The inner side of a toy robot's left foot needs a coloured band that runs round toe and heel to the foot's middle seam. Measure x toward the heel from the ankle, y up from the floor, and z from the seam toward the other leg. The shell spans x = −77 to 62 and is about 47 mm deep up to y = 22, 43 mm at y = 37 and 39 mm at y = 46, with superelliptic sections of exponent about 2.9; its lower edge is at y = 3.4. Holes of 2.85 mm at (−30, 24) and (20, 13) locate the band. Screws with 4.9 mm heads enter along z through wells, about 6 mm wide at the skin, at (−66, 15) and (51, 15), and must stay reachable for repair. The band bears only knocks. Yearly need: 50,000.

Repair decides the shape: both screws must come out with the band still cemented on. At the toe the band is a strip whose lower edge stays above y = 25, so it passes over the front screw. Toward the heel it widens down to about y = 5, just clear of the shell's edge, and there it covers the rear screw. A round hole, 6.2 mm at z = 10 and opening outward at 0.6°, leaves that well free.

The band is 1.4 mm thick orange ABS, injection moulded on a core with the shell's own shape, with 0.1 mm left for cement. It wraps toe and heel only as far as the seam. The foot can therefore be opened, and the piece leaves its mould straight along z. Two 2.6 mm pegs place it while the cement sets.

The model, in FreeCAD:

```python
"""Left inner foot band. Here z points away from the other leg, so the finished band lies at negative z."""

import math
import FreeCAD as App
import Part
from FreeCAD import Vector

DRAFT = 1.5
RIB_DRAFT = 0.6
TRIM, CEMENT = 1.4, 0.1  # thickness of the orange trims, and their bond line
PEG = 2.6
SECTIONS = 30  # of a loft, evenly spaced
FAR = 90  # beyond any shell
SCREWS = {2.6: (2.1, 2.9, 5.4, 5.6, 5.2, 3.0, 8)}
ANKLE_Z = 65
FOOT = (((0, -77, 62, 47, 47, 2.9, -0.05), (22, -76, 61, 47, 47, 2.9, -0.05), (37, -73, 58, 43, 43, 2.7, -0.05),
         (46, -62, 53, 39, 39, 2.6, -0.03), (49, -46, 46, 37, 37, 2.6)), (0, 9))
BAND = (((-82, 36), (-66, 39), (-52, 42.5), (-38, 45)), ((-33, 44), (-16, 36), (8, 24), (28, 27), (42, 41)), ((70, 41), (70, 4.2)),
        ((-46, 4.2), (-45, 20), (-48, 29)), ((-51, 29.5), (-60, 27.5), (-70, 26), (-82, 25)))
BAND_PEGS = ((-30, 24), (20, 13))
LINK_X = 19
AXLE_Z = 15
FOOT_SCREWS = ((-66, AXLE_Z), (51, AXLE_Z), (LINK_X, ANKLE_Z))


def mix(a, b, t):
    return [u + (v - u) * t for u, v in zip(a, b)]


def profile(rows, ends):
    """Evenly spaced rows, with the corners rounded. An end is open (0), or closed by a lip of that width."""
    rows = [(*r, 0)[:7] for r in rows]

    def closing(r, lip):
        across, back, front = (min(lip, 0.85 * size) for size in ((r[2] - r[1]) / 2, r[3], r[4]))
        return [(r[0], r[1] + across, r[2] - across, r[3] - back, r[4] - front, *r[5:])] if lip else []

    rows = closing(rows[0], ends[0]) + rows + closing(rows[-1], ends[1])
    knots = [rows[0], *(mix(a, b, 0.5) for a, b in zip(rows[1:-2], rows[2:-1])), rows[-1]]
    fine = [mix(mix(a, r, k / 40), mix(r, b, k / 40), k / 40) for a, r, b in zip(knots, rows[1:], knots[1:]) for k in range(40)] + [rows[-1]]
    run = [0]
    for a, b in zip(fine, fine[1:]):
        run.append(run[-1] + math.hypot(b[0] - a[0], math.dist(a[1:5], b[1:5]) / 2))
    even = []
    for k in range(SECTIONS):
        s = run[-1] * k / SECTIONS
        i = max(j for j, length in enumerate(run) if length <= s)
        even.append(mix(fine[i], fine[i + 1], (s - run[i]) / (run[i + 1] - run[i])))
    return even + [rows[-1]]


def spline(points, first, last):
    """The cubic spline through points at parameters 0, 1, 2..., with these derivatives at its ends."""
    slopes, factors = [first], [0]
    for before, after in zip(points, points[2:]):
        factors.append(1 / (4 - factors[-1]))
        slopes.append(((after - before) * 3 - slopes[-1]) * factors[-1])
    slopes.append(last)
    count = len(points)
    for i in range(count - 2, 0, -1):
        slopes[i] = slopes[i] - slopes[i + 1] * factors[i]
    poles = [points[0], points[0] + first * (1 / 3)]
    for i in range(1, count - 1):
        poles.append((points[i] + slopes[i] * (1 / 3)) * 2 - (points[i + 1] - slopes[i + 1] * (1 / 3)))
    poles += [points[-1] - last * (1 / 3), points[-1]]
    curve = Part.BSplineCurve()
    curve.buildFromPolesMultsKnots(poles, [4] + [1] * (count - 2) + [4], [float(k) for k in range(count)], False, 3)
    return curve.toShape()


def sections(rows, ends, inset):
    """The curves across one half, inset from its outside, and leaning in from the parting by the draft."""
    rows, lean, steps = profile(rows, ends), math.tan(math.radians(DRAFT)), 14
    first, last = rows[0][0], rows[-1][0]
    grid = []
    for y, x0, x1, back, front, full, egg in rows:
        ring = []
        for k in range(steps + 1):
            c, s = math.cos(k * math.pi / steps), math.sin(k * math.pi / steps) * (k < steps)
            r = (abs(c) ** full + s ** full) ** (-1 / full)
            z = front * s * r * (1 + egg * c * r)
            ring.append(Vector((x0 + x1) / 2 + ((x1 - x0) / 2 - lean * z) * c * r, y + lean * z * (first + last - 2 * y) / (last - first), z))
        grid.append(ring)
    curves = []
    for i, ring in enumerate(grid):
        points, way = [], (i == len(grid) - 1) - (i == 0)
        for k, p in enumerate(ring):
            on, off = grid[min(i + 1, len(grid) - 1)][k] - p, p - grid[max(i - 1, 0)][k]
            along = on + off if way else on * (off.Length / on.Length) + off * (on.Length / off.Length)
            around = ring[k + 1] - ring[k - 1] if 0 < k < steps else Vector(0, 0, -1 if k else 1)
            closed = way and ends[way > 0]
            q = p - (Vector(0, way, 0) if closed else along.cross(around).normalize()) * inset
            if way:
                q = Vector(q.x, rows[i][0] + way * (inset * (-1 if closed else 0.3) - lean * q.z), q.z)
            points.append(q)
        rises = [points[1] - points[0], points[-1] - points[-2]]
        tangents = [Vector(0.15 * v.x, v.y if way else 0.15 * v.y, v.z) for v in rises]
        curves.append(spline(points, *tangents))
    return curves


def body(shape, inset=0.0):
    """The solid inside one half of shape = (rows, ends)."""
    skin = Part.makeLoft([Part.Wire([curve]) for curve in sections(*shape, inset)], False, False, False, 8)
    edges = sorted(skin.Edges, key=lambda e: e.BoundBox.ZMax)
    rails, arches = edges[:2], edges[2:]
    sills = [Part.makeLine(e.Vertexes[0].Point, e.Vertexes[-1].Point) for e in arches]
    faces = [Part.Face(Part.Wire([e, sill])) for e, sill in zip(arches, sills)]
    faces.append(Part.Face(Part.Wire([rails[0], sills[0], rails[1], sills[1]])))
    shell = Part.Shell(skin.Faces + faces)
    shell.sewShape()
    solid = Part.Solid(shell)
    solid.fix(1e-7, 1e-7, 1e-3)
    return solid


def grown(outline, by):
    """The outline that lies further out by so much."""
    points = [Vector(*p, 0) for run in outline for p in run]
    turn = math.copysign(1, sum(a.cross(b).z for a, b in zip(points, points[1:] + points[:1])))
    moved = []
    for before, p, after in zip(points[-1:] + points, points, points[1:] + points[:1]):
        a, b = ((v - u).normalize().cross(Vector(0, 0, turn)) for u, v in ((before, p), (p, after)))
        q = p + (a + b) * (by / (1 + a.dot(b)))
        moved.append((q.x, q.y))
    return [[moved.pop(0) for _ in run] for run in outline]


def wire(outline, z=0.0):
    runs, edges = [[Vector(*p, z) for p in run] for run in outline], []
    for run, after in zip(runs, runs[1:] + runs[:1]):
        if len(run) > 3:
            curve = Part.BSplineCurve()
            curve.interpolate(run)
            edges.append(curve.toShape())
        elif len(run) == 3:
            edges.append(Part.Arc(*run).toShape())
        else:
            edges.append(Part.makeLine(*run))
        edges.append(Part.makeLine(run[-1], after[0]))
    return Part.Wire(edges)


def prism(outline, z0, z1, grow=0):
    """An outline at z0 carried to z1, opening by its draft."""
    return Part.makeLoft([wire(outline, z0), wire(grown(outline, abs(z1 - z0) * math.tan(math.radians(grow))), z1)], True, True)


def post(x, y, z0, z1, d, grow=RIB_DRAFT):
    """A boss or cored hole along z: d across at z0, opening by its draft toward z1."""
    high = z1 - z0
    return Part.makeCone(d / 2, d / 2 + high * math.tan(math.radians(grow)), high, Vector(x, y, z0))


def patch(solid, outline):
    """The part of a half body that lies over an outline, with draft."""
    return solid.common(prism(outline, -1, 65, -RIB_DRAFT - 0.2))


def height(solid, x, y):
    """The z at which a half body's skin lies over (x, y)."""
    inside = solid.common(Part.makeLine(Vector(x, y, 1), Vector(x, y, FAR)))
    return max(v.Z for v in inside.Vertexes)


def trim(shape, outline, pegs, thick=TRIM):
    """A panel cemented over a half body, inside an outline, with pegs that locate it."""
    panel = patch(body(shape, -thick - CEMENT), outline)
    skin = body(shape)
    studs = [post(x, y, height(skin, x, y) - 3.5, FAR, PEG) for x, y in pegs]
    return panel.cut(body(shape, -CEMENT).cut(studs))


band = trim(FOOT, BAND, BAND_PEGS)

# It leaves the well of the heel's screw open.
band = band.cut(post(*FOOT_SCREWS[1], 10, 50, SCREWS[2.6][2] + 0.8))

result = band.mirror(Vector(0, 0, 0), Vector(0, 0, 1))
Part.show(result)
```
